Lower of two plates, 36 mm apart, that hold a folding drone's four arms. Datum: plate centre, +y rearward; ± means every sign.
- Arm pivots, M4, close: (±52.5, ±126.7). Sockets slide on the upper face through 37°.
- Arm-stop posts, M3, close: (±79.2, ±169.3), (±122.5, ±100.7).
- Other posts, M3: (±100, ±92), (±40, ±177).
- Boom bolts, M3: (±103.5, ±17.5), (±127.5, ±17.5).
- Circuit board, M3: (±50, ±43), (0, −3).
- Below, M3: isolators (±84, −58 and −106); pack posts (±95.5, −30, 30 and 104).
- Panel tabs 14 × 3: (±55, ±185).
- Pack sockets 13 × 27: (±107, 58), screws 38 apart along y.
- Grommet, 12 mm: (105, −70).
- A driver passes upward at (±22, ±146).
- Each arm lifts 68 N, 377 mm from its pivot.
- Case 396 mm wide along y.
- Outdoors; light; 40 a year, no tooling.

Each arm levers on the frame with 68 N × 377 mm = 25.6 N m, so the plate must be stiff before anything else, and then light. I take 3 mm 6061-T6, about ten times stiffer than phenolic sheet, and mill it, since 40 a year pay for no tool.

Pockets 2 mm deep leave a 1 mm floor. They open downward, so the face on which the sockets slide stays unbroken, and the full thickness remains round edges, windows and screws. Hard anodising takes the sliding.

Holes that set an arm's position are close, 4.1 mm for the pivots and 3.1 mm for the stop posts; the other M3 holes are 3.4. Windows of 24 × 30 mm let the driver through, and further windows, apart from those for the pack sockets, save weight. The plate is 270 mm wide and 388 mm long over a small lip at each end, which leaves 4 mm a side in the case.

The model, in CadQuery:

```python
"""Bottom plate."""

import math
import cadquery as cq

PLATE = 3  # all plates
POCKET_FLOOR, POCKET_R = 1, 3.5
CLEAR = {2: 2.4, 3: 3.4, 4: 4.5}  # clearance holes
CLOSE = 3.1  # hole for an M3 screw that locates a stop
FRAME_END, FRAME_SIDE, FRAME_WAIST = 191, 135, 122  # frame and skids lie across the transport case, which is 396 wide inside
FRAME_EDGE = [(FRAME_SIDE, 27), (FRAME_WAIST, 38), (FRAME_WAIST, 82), (FRAME_SIDE, 96), (FRAME_SIDE, 145), (108, FRAME_END)]
LIP_W, LIP_L = 26, 3
POST_D = 6
DECK_POST = (100, 92)
END_POST = (40, 177)
LEAD_WINDOW = (48, 30, 87)  # width, length, distance from the middle
BELLY_WINDOWS = [(20, 0, 24, 56), (72, 2, 28, 44), (54, 84, 36, 44)]  # x, y, width, length; lightening
COVER_ACCESS = (24, 30)  # a driver reaches the covers' screws
GROMMET_HOLE = 12
CORNER_WINDOW = [(42, 143), (42, 168), (72, 168)]
ROOT_POCKETS = [[(65, 111), (109, 111), (109, 143), (65, 128)], [(47, 143), (65, 132), (108, 146), (95, 167), (84, 162), (70, 162)], [(46, 171), (73, 181)]]  # in each quarter of both plates
BELLY_POCKETS = [[(2, 31), (44, 31), (44, 50), (33, 60), (33, 69), (2, 69)], [(56, 27), (90, 52)], [(2, 109), (39, 128)], [(2, 164), (34, 188)],  # in each quarter
                 [(112, 107), (132, 107), (132, 144), (106, 188), (85, 188), (85, 177), (97, 170), (112, 146)]]
BELLY_SIDE_POCKETS = [[(35, -24), (55, 24)], [(27, -106), (52, -72)], [(55, -108), (78, -55)], [(81, -86), (95, -69)], [(93, -60), (119, -36)],  # left and right
                      [(75, 55), (97, 55), (97, 86), (90, 86), (90, 108), (75, 108)]]
PANEL_Y = FRAME_END - 6
TAB_X, TAB_W, TAB_PLAY = 55, 14, 0.1
COVER_Y = 146
COVER_BOSS_X = 22
DIAGONAL, ARM_ANGLE, ARM_LEN = 1000, 37, 377
ROTOR_XY = DIAGONAL / 2 * math.cos(math.radians(45))
PIVOT = (ROTOR_XY - ARM_LEN * math.cos(math.radians(ARM_ANGLE)), ROTOR_XY - ARM_LEN * math.sin(math.radians(ARM_ANGLE)))
PIVOT_HOLE = 4.1
SOCKET_W = 30
SOCKET_LUG = (42, 23, 18)
STOP_AT = (47, 70)  # where the socket meets a frame post, open and folded
CORNERS = {"front left": (-1, -1), "front right": (1, -1), "rear right": (1, 1), "rear left": (-1, 1)}
BOOM_START = 100
BOOM_RINGS = [(0, 7), (24, 31), (58, 65)]
BOOM_BOLT = 17.5
TILT_Y = -82
ISOLATOR_X = 84
ISOLATOR_Y = 24
CAMERA_LEAD = (105, -70)  # where its leads enter the frame
RAIL_POSTS = [(95.5, y) for y in (-30, 30, 104)]
SOCKET_AT = (107, 58)
QS8 = (13, 27)
QS8_SCREWS = 38
BOARD_HOLES = [(50, 43), (-50, 43), (-50, -43), (50, -43), (0, -3)]


def four(x, y):
    return [(x, y), (-x, y), (-x, -y), (x, -y)]


def both(points):
    """Points and their mirror images across the x axis, in order round an outline."""
    return [*points, *[(x, -y) for x, y in reversed(points)]]


def all_round(quarter):
    return both([*quarter, *[(-x, y) for x, y in reversed(quarter)]])


def polar(r, degrees):
    return r * math.cos(math.radians(degrees)), r * math.sin(math.radians(degrees))


def turned(point, degrees, about=(0, 0)):
    x, y = polar(math.hypot(*point), math.degrees(math.atan2(point[1], point[0])) + degrees)
    return about[0] + x, about[1] + y


def outline(points, radius, height=PLATE):
    area = sum(a[0] * b[1] - a[1] * b[0] for a, b in zip(points, [*points[1:], points[0]]))
    corners = points if area > 0 else points[::-1]
    sketch = cq.Sketch().polygon([*corners, corners[0]]).vertices().fillet(radius).reset()
    return cq.Workplane("XY").placeSketch(sketch).extrude(height)


def windows(points, width, length, radius=6):
    return cq.Workplane("XY").pushPoints(points).rect(width, length).extrude(PLATE).edges("|Z").fillet(radius)


def pockets(cells, copies=((1, 1),)):
    """Cut into a plate's underside. A cell is an outline, or two corners of a rectangle; each copy mirrors it by its signs."""
    cutters = cq.Workplane("XY")
    for cell in cells:
        (x0, y0), (x1, y1) = cell[:2]
        corners = cell if len(cell) > 2 else [(x0, y0), (x1, y0), (x1, y1), (x0, y1)]
        for sx, sy in copies:
            cutters = cutters.add(outline([(sx * x, sy * y) for x, y in corners], POCKET_R, PLATE - POCKET_FLOOR))
    return cutters


def left_and_right(x, y):
    return [(x, y), (-x, y)]


BOOM_BOLTS = [(BOOM_START + sum(ring) / 2, BOOM_BOLT) for ring in BOOM_RINGS[:2]]
ISOLATORS = [(x, TILT_Y + y) for x, y in four(ISOLATOR_X, ISOLATOR_Y)]
ARM_STOPS = [turned((STOP_AT[0], (SOCKET_W + POST_D) / 2), ARM_ANGLE, PIVOT), turned((STOP_AT[1], -SOCKET_LUG[1] - POST_D / 2), 0, PIVOT)]  # open, folded
TRAY_POSTS = [p for spot in RAIL_POSTS for p in left_and_right(*spot)]
SOCKET_SCREWS = [(s * SOCKET_AT[0], SOCKET_AT[1] + k * QS8_SCREWS / 2) for s in (1, -1) for k in (1, -1)]


def main_plate():
    """What both main plates share: outline, post and pivot holes, panel slots, windows."""
    lip = cq.Workplane("XY").rect(LIP_W, 2 * (FRAME_END + LIP_L)).extrude(PLATE).edges("|Z").fillet(1)
    plate = (
        outline(all_round(FRAME_EDGE), 6)
        .union(lip)
        .edges("|Z")
        .filter(lambda e: abs(abs(e.Center().x) - LIP_W / 2) < 0.01 and abs(abs(e.Center().y) - FRAME_END) < 0.01)
        .fillet(1.8)
    )
    plate = (
        plate
        .pushPoints([p for spot in (DECK_POST, END_POST, *BOOM_BOLTS) for p in four(*spot)])
        .circle(CLEAR[3] / 2)
        .cutBlind(PLATE)
        .pushPoints([p for spot in ARM_STOPS for p in four(*spot)])
        .circle(CLOSE / 2)
        .cutBlind(PLATE)
        .pushPoints(four(*PIVOT))
        .circle(PIVOT_HOLE / 2)
        .cutBlind(PLATE)
        .pushPoints(four(TAB_X, PANEL_Y))
        .slot2D(TAB_W + TAB_PLAY + PLATE + 2 * TAB_PLAY, PLATE + 2 * TAB_PLAY)
        .cutBlind(PLATE)
        .cut(windows([(0, LEAD_WINDOW[2]), (0, -LEAD_WINDOW[2])], *LEAD_WINDOW[:2]))
    )
    for sx, sy in CORNERS.values():
        plate = plate.cut(outline([(sx * x, sy * y) for x, y in CORNER_WINDOW], 3))
    return plate


part = (
    main_plate()
    .pushPoints([*BOARD_HOLES, *ISOLATORS, *TRAY_POSTS, *SOCKET_SCREWS])
    .circle(CLEAR[3] / 2)
    .cutBlind(PLATE)
    .cut(windows(left_and_right(*SOCKET_AT), QS8[0] + 0.4, QS8[1] + 0.4, 2))
    .pushPoints([CAMERA_LEAD])
    .circle(GROMMET_HOLE / 2)
    .cutBlind(PLATE)
    .cut(windows(four(COVER_BOSS_X, COVER_Y), *COVER_ACCESS))
)
for x, y, width, length in BELLY_WINDOWS:
    part = part.cut(windows(left_and_right(x, y), width, length))
part = part.cut(pockets(ROOT_POCKETS + BELLY_POCKETS, four(1, 1)))
part = part.cut(pockets(BELLY_SIDE_POCKETS, left_and_right(1, 1)))

result = part
```
